A robot's column has an opening down its front. The arm's supports travel in the lower part; the top 120 mm only shows the lift motor, and needs a cover. Datum: the column's centre, y to the rear, z = 0 at the column's top.

- The column's front sheets have outer faces at y = -69, are 1.5 thick and leave an opening of ±43.5. In the top 14 mm their front corners are cut away, out to x = ±54 at z = -14 and ±63 at the top.
- Below z = -120.5 a fixed strip covers the opening's middle, ±30.5; the arm's supports pass on both sides of it.
- The motor behind is 84 across, centred at y = -26, up to z = -88.
- A cap lies on the column's top. Two M3 screws come down through it at (±25, -61).
- The arm's own cover rises close in front: keep behind y = -80 in the middle and -73.5 beyond x = ±40.
- Seen by everyone who uses the robot; 25 a year.

A shallow curved shell with a thick top is awkward in sheet and too few for a mould, so it is sintered in PA12 and painted.

Its skin is 2.5 mm. In the middle it bows out to y = -78, and at the sides it lies flat on the column's sheets, ending at x = ±49, so it overlaps the opening by 5.5 mm. With the sheets' corners cut away in the top 14 mm, a gap would stay open beside each of its edges, 5 mm wide at its foot and 14 mm at the top. The sheets' designer is therefore asked to leave out this cut on both sheets, and to run their corners and the edges at x = ±43.5 right up to the cap, at z = 0. Neither the cap nor the hood needs the cut. The hood is drawn for the full corners, and lies on them over its whole height. Everywhere it keeps 2 mm from the passing arm cover. Inside, the bow leaves 7.5 mm in front of the motor.

Two ribs along its height fit between the sheets' edges with 0.3 mm of play and stop it from shifting sideways. The top is a shelf 9 mm thick that reaches back to y = -53. It holds the M3 inserts for the cap's screws, so nothing shows on the front. Three fine grooves run under the top edge.

The model, in CadQuery:

```python
"""Hood. z = 0 is its lower edge, 120 below the column's top."""

import cadquery as cq

DECK_T = 6
FOOT_H = 16
PLATE_T = 10
POST_H = 208
PLATE_TOP = FOOT_H + PLATE_T
DECK_TOP = PLATE_TOP + POST_H + DECK_T
COLUMN_H = 557
BASE_H = 65
BASE_TOP = DECK_TOP + BASE_H
SHELL_HALF, SHELL_FRONT, SHELL_SLOT = 70, -69, 43.5
HOOD_HALF, HOOD_FLAT, HOOD_CREST, HOOD_T = 49, 40, -78, 2.5
HOOD_LOW = 742
HOOD_SHELF, HOOD_SHELF_Y = 9, -53
HOOD_SCREW = (25, -61)
GROOVES = (4, 8.3, 12.6)
GROOVE_W = 1.8
GROOVE_DEEP = 0.7
INSERT_L = 5
INSERT_D = 4

HOOD_H = BASE_TOP + COLUMN_H - HOOD_LOW


def hood_plan(inset, half, back, z=0):
    """The hood's bowed front, inset, closed by a straight edge at y = back."""
    y = SHELL_FRONT - HOOD_T + inset
    return (
        cq.Workplane("XY", origin=(0, 0, z))
        .moveTo(-HOOD_FLAT, y)
        .threePointArc((0, HOOD_CREST + inset), (HOOD_FLAT, y))
        .lineTo(half, y)
        .lineTo(half, back)
        .lineTo(-half, back)
        .lineTo(-half, y)
        .close()
    )


hood = hood_plan(0, HOOD_HALF, SHELL_FRONT).extrude(HOOD_H)
hood = hood.cut(hood_plan(HOOD_T, HOOD_HALF, 0).extrude(HOOD_H - HOOD_SHELF))

shelf_half = SHELL_SLOT - 0.3
shelf = cq.Workplane("XY", origin=(0, SHELL_FRONT, HOOD_H - HOOD_SHELF)).box(
    2 * shelf_half, HOOD_SHELF_Y - SHELL_FRONT, HOOD_SHELF, centered=(True, False, False)
)
hood = hood.union(shelf)

# ribs between the shells' edges
for x in (shelf_half - HOOD_T, -shelf_half):
    rib = cq.Workplane("XY", origin=(x, SHELL_FRONT, 0)).box(HOOD_T, 5, HOOD_H, centered=False)
    hood = hood.union(rib)

for g in GROOVES:
    groove = hood_plan(GROOVE_DEEP, SHELL_HALF, 2 * HOOD_CREST, HOOD_H - g - GROOVE_W).extrude(GROOVE_W)
    hood = hood.cut(groove)

screw_x, screw_y = HOOD_SCREW
result = (
    hood.faces(">Z")
    .workplane(origin=(0, 0, HOOD_H))
    .pushPoints([(screw_x, screw_y), (-screw_x, screw_y)])
    .hole(INSERT_D, INSERT_L + 2)
)
```
